A caretaker lifts a floor robot's dust bin by this lid and then opens it to tip out the dust, every day; 2,000 are needed a year. Measured from the centre of the bin's rim, the bin is 152 x 104 mm outside with 8 mm corners and 2 mm walls, and has a lug in the middle of each long side, 10 mm wide, 1.05 mm proud and reaching 14 mm down; a filter 10 mm thick crosses the bin from 29 to 39 mm to one side, its top level with the rim. The robot's cover closes 10.5 mm above the rim, but its two finger dishes, 54 mm across and centred 56 mm to each side and 20 mm toward the robot's front, hang to 4.7 mm above the rim. The opening round the bin leaves 2.5 mm outside its wall at each lug, over a width of 18.4 mm, and magnets under the bin resist lifting with up to about 35 N.

The lid has to carry the bin, so it needs latches that hold under load and still open by hand. I mould it in polycarbonate, which stands repeated bending to about 2% strain if no sharp corner starts a crack.

On each long side a loop 17 mm wide hangs down and snaps under the lug. It springs out 0.8 mm over about 14 mm, roughly 1% strain. Each leg meets the plate's underside on the side that stretches, where polycarbonate can crack from a square corner in daily use, so that corner has a radius of 0.5 mm. I ask the bin's designer for a bevel of 0.6 mm on the rim's outer edge, over 4 mm at each side of each lug, to clear it: on a square rim the lid would stand nearly 0.2 mm high, and the loops, which have 0.1 mm to spare, wouldn't snap under the lugs. Lifting pulls on the loops: 35 N over four legs of about 5 mm² is under 2 MPa. The lug bears about 0.4 mm inside the legs' middle, which adds about 3 MPa of bending; polycarbonate yields near 60 MPa.

The plate is 2 mm thick. A rib 4 mm deep fits inside the walls with 0.15 mm of play and is interrupted where the filter crosses. The grip is a fin 50 mm long and 8.4 mm high, which ends 0.1 mm under the robot's cover, so the cover keeps the lid down. That height leaves little to hold: 35 N needs a pinch of about 44 N at a friction of 0.4, which is to be tried.

CAD program (build123d, mm):

```python
"""Bin lid. Two loop latches snap under the bin's lugs, so that the grip carries the bin.
The origin is the robot's: the centre of the bin's rim lies at x = 0, y = -36, z = 124."""

from build123d import *

DRAFT = 0.6  # degrees, on every moulded wall
SIDES = (1, -1)
LID_Z = 134.5
BIN_X, BIN_Y, BIN_Z, FILTER_X = 76, (-88, 16), (84.5, 124), (29, 39)
BIN_LATCH = (10, 14)
PLANES = {"x": Plane.YZ, "y": Plane.XZ, "z": Plane.XY}  # a sketch's u, v are y, z | x, z | x, y


def rect(u0, u1, v0, v1, r=0.0):
    with BuildSketch() as sketch:
        with Locations(((u0 + u1) / 2, (v0 + v1) / 2)):
            RectangleRounded(abs(u1 - u0), abs(v1 - v0), r) if r else Rectangle(abs(u1 - u0), abs(v1 - v0))
    return sketch.sketch


def around(at, width, height, r=0.0):
    return rect(at[0] - width / 2, at[0] + width / 2, at[1] - height / 2, at[1] + height / 2, r)


def outline(points, r=0.0, at=None):
    """r rounds all corners, or only the one at that point."""
    with BuildSketch() as sketch:
        Polygon(*points, align=None)
        if r:
            fillet(sketch.vertices().filter_by(lambda v: at is None or abs(v.X - at[0]) + abs(v.Y - at[1]) < 0.01), r)
    return sketch.sketch


def extruded(sketch, a, b, axis="z", draft=0.0):
    """Solids of the sketch from a to b on the axis; with draft they are true at a and narrow toward b."""
    a, b = (-a, -b) if axis == "y" else (a, b)
    solids = [Solid.extrude(face.moved(Location((0, 0, a))), (0, 0, b - a)) for face in sketch.faces()]
    if draft:
        solids = [s.draft([f for f in s.faces() if abs(f.normal_at().Z) < 0.5], Plane((0, 0, a), z_dir=(0, 0, b - a)), draft) for s in solids]
    return [PLANES[axis].location * s for s in solids]


def plate(sketch, a, b, axis="z"):
    add(extruded(sketch, a, b, axis))


def pad(sketch, root, tip, axis="z", draft=DRAFT):
    add(extruded(sketch, root, tip, axis, draft))


def pocket(sketch, mouth, floor, axis="z", draft=DRAFT):
    add(extruded(sketch, mouth, floor, axis, draft), mode=Mode.SUBTRACT)


def finger(section, x, width, parting, root):
    """A hook or latch of that (y, z) section, whose sides have draft both ways from the parting; root: the radius at the section's second point."""
    for way in SIDES:
        add(extruded(outline(section, root, section[1]), x - width, x + width, "x")[0].intersect(extruded(around((x, 0), width, 400), parting, parting + 30 * way, draft=DRAFT)[0]))


def bin_plan(more):
    return rect(-BIN_X - more, BIN_X + more, BIN_Y[0] - more, BIN_Y[1] + more, 8 + more)


z, (wide, high) = BIN_Z[1], BIN_LATCH
bar = z - high - 0.1
with BuildPart() as lid:
    plate(bin_plan(0), z, z + 2)
    pad(bin_plan(-2.15) - bin_plan(-3.8) - rect(FILTER_X[0] - 0.3, FILTER_X[1] + 0.3, -100, 100), z, z - 4)
    pad(around((0, -40), 2.4, 50, 1), z + 2, LID_Z - 0.1)  # grip; the robot's lid holds it down
    for y, way in zip(BIN_Y, (-1, 1)):
        # The legs' root has a radius of 0.5, which a bevel of 0.6 on the bin's rim clears; it starts 0.02 up in the plate, to merge with it
        loop = [(-0.5, z + 0.02), (0.1, z + 0.02), (0.25, bar - 1.5), (1.2, bar - 3.5), (1.75, bar - 3.5), (1.9, z), (1.85, z + 2), (-0.5, z + 2)]
        finger([(y + way * u, v) for u, v in loop], 0, wide + 7, z, 0.5)
        pocket(rect(-wide / 2 - 0.4, wide / 2 + 0.4, y - way * 0.3, y + way * 4), z + 2, bar)

result = lid.part
```
